This part closes the foot of a robot gripper and bolts it to the arm. It carries about 1 kg of gripper and 0.5 kg of payload. Take the centre of the mounting face as datum, z into the gripper.

Below, the arm's adapter has four M4 screws at x ±14, y ±17 and two 3 mm pins at x ±23.5, y 0. Above, at z 19.5, stand the body's two legs, at |x| 17 to 26.75 and |y| up to 18.5. A pocket for the controller cuts the −x leg back to x −23.25 wherever |y| is below 15.5. The body with its covers measures 53.5 x 45 mm.

A motor end of 32 mm diameter hangs down on the centre line; its lowest screw heads are at z 2.6. Ten thin leads leave it toward −x between y −8 and 8, and go out through the side at z 15. A side cover lands on the −x face from z 10 upward and needs two M2 threads at y ±14.5, z 13.5.

Indoor use, 400 a year.

The cap has to be a structural foot and a cup for the motor's end at once. It is milled from 6061-T6 bar and anodised; at this volume a casting die would not pay.

A round well of 33.5 mm clears the motor and leaves a 2 mm floor, 0.6 mm below the screw heads. The corners outside the well stay solid, which gives the M4 threads 8 mm of depth and more than 3 mm of wall toward the well.

Four M3 screws at x ±20, y ±11 go up into the legs. Their heads are sunk 5.5 mm so that the mounting face stays flat. Two 2.5 mm dowels on a diagonal place the cap on the body.

The leads get a channel 16 mm wide beside the well and a notch above z 13. The notch is open at the top, so the cap can close over leads that are already plugged in. The outline's corners are bevelled by 3.5 mm.

CAD program (FreeCAD, mm):

```python
"""Base cap."""

import math

import FreeCAD as App
import Part
from FreeCAD import Vector

BODY_X = 26.75
BODY_Y = 22.5
BASE_H, BASE_CHAMFER = 19.5, 0.7
BEVEL = 3.5
LEAD_IN = 0.3
CORNER_R = 3.25
WELL_D, WELL_FLOOR = 33.5, 2
CHANNEL_X, CHANNEL_Y, CHANNEL_FLOOR, NOTCH_FLOOR = -21, 8, 6, 13
BASE_SCREWS, BASE_SCREW_SINK = [(x, y) for x in (-20, 20) for y in (-11, 11)], 5.5
BASE_DOWELS = [(19.5, -16), (-19.5, 16)]
DOWEL_L = 6
DOWEL_PRESS = 2.48
MOUNT_HOLES = [(x, y) for x in (-14, 14) for y in (-17, 17)]  # M4, for the adapter plate that comes with each make of robot
MOUNT_DOWELS, MOUNT_DOWEL = [(-23.5, 0), (23.5, 0)], (3, 4.5)  # H7, for ISO 2338 pins
LID_SCREWS = [(y, z) for z in (13.5, 82.5) for y in (-14.5, 14.5)]
PITCH = {2: 0.4, 3: 0.5, 4: 0.7}
CAP_SEAT = {2: (2.4, 4), 3: (3.4, 6)}  # clearance hole, counterbore
TAP_DEPTH = dict(face=5, lid=4.3, base=7, mount=8, side=6.5, retainer=6.3, carrier=7)
REAM_SPARE, DRILL_POINT = 0.8, 140
UP = App.Rotation()
DOWN = App.Rotation(Vector(1, 0, 0), 180)
LEFT = App.Rotation(Vector(0, 1, 0), -90)


def symmetric(half):
    corners = half + [(-x, y) for x, y in reversed(half)]
    points = [Vector(x, y, 0) for x, y in corners]
    return Part.Face(Part.makePolygon(points + points[:1]))


def block(x0, x1, y0, y1, z0, z1):
    return Part.makeBox(x1 - x0, y1 - y0, z1 - z0, Vector(x0, y0, z0))


def turn(profile):
    """Revolves a profile of (diameter, z) about the z axis."""
    points = [Vector(d / 2, 0, z) for d, z in profile]
    face = Part.Face(Part.makePolygon(points + points[:1]))
    return face.revolve(Vector(0, 0, 0), Vector(0, 0, 1), 360)


def holes(shape, points, facing, profile):
    """Cuts a hole of profile (diameter, depth) at each point of a face that looks toward facing."""
    section = [(0, 0)] + [(d, -depth) for d, depth in profile]
    if profile[-1][0]:
        section.append((0, -profile[-1][1]))
    for point in points:
        tool = turn(section)
        tool.Placement = App.Placement(Vector(*point), facing)
        shape = shape.cut(tool)
    return shape


def mouth(d):
    return [(d + 2 * LEAD_IN, 0), (d, LEAD_IN)]


def point_length(d):
    return d / 2 / math.tan(math.radians(DRILL_POINT / 2))


def tap_drill(d, depth):
    """Diameter and full depth of the hole under a blind thread."""
    return round(d - PITCH[d], 2), depth + 2 * PITCH[d]


def ream_drill(d, depth):
    return round(d - 0.2, 1), depth + REAM_SPARE


def blind(d, depth, pilot):
    drill, deep = pilot(d, depth)
    return mouth(d) + [(d, depth), (drill, depth), (drill, deep), (0, deep + point_length(drill))]


def tapped(d, use):
    return blind(d, TAP_DEPTH[use], tap_drill)


def counterbored(d, sink, length):
    clear, head = CAP_SEAT[d]
    return [(head, 0), (head, sink), (clear, sink), (clear, length)]


def base_outline():
    return symmetric([(BODY_X - BEVEL, -BODY_Y), (BODY_X, BEVEL - BODY_Y), (BODY_X, BODY_Y - BEVEL), (BODY_X - BEVEL, BODY_Y)])


def wire_channel():
    channel = block(CHANNEL_X, 0, -CHANNEL_Y, CHANNEL_Y, CHANNEL_FLOOR, BASE_H)
    middle = (CHANNEL_FLOOR + BASE_H) / 2
    uprights = [e for e in channel.Edges
                if abs(e.CenterOfMass.z - middle) < 1e-4]
    return channel.makeFillet(CORNER_R, uprights)


cap = base_outline().extrude(Vector(0, 0, BASE_H))
cap = cap.makeChamfer(BASE_CHAMFER, [e for e in cap.Edges if abs(e.CenterOfMass.z) < 1e-4])
cap = cap.makeChamfer(LEAD_IN, [e for e in cap.Edges if abs(e.CenterOfMass.z - BASE_H) < 1e-4])
cap = holes(cap, [(0, 0, BASE_H)], UP, mouth(WELL_D) + [(WELL_D, BASE_H - WELL_FLOOR)])
cap = cap.cut(wire_channel())
cap = cap.cut(block(-BODY_X - 1, 0, -CHANNEL_Y, CHANNEL_Y, NOTCH_FLOOR, BASE_H))
cap = holes(cap, [(x, y, 0) for x, y in BASE_SCREWS], DOWN, counterbored(3, BASE_SCREW_SINK, BASE_H))
cap = holes(cap, [(x, y, 0) for x, y in MOUNT_HOLES], DOWN, tapped(4, "mount"))
cap = holes(cap, [(x, y, 0) for x, y in MOUNT_DOWELS], DOWN, blind(*MOUNT_DOWEL, ream_drill))
cap = holes(cap, [(x, y, BASE_H) for x, y in BASE_DOWELS], UP, blind(DOWEL_PRESS, DOWEL_L / 2, ream_drill))
cap = holes(cap, [(-BODY_X, y, z) for y, z in LID_SCREWS if z < BASE_H], LEFT, tapped(2, "lid"))

result = cap.removeSplitter()
Part.show(result)
```
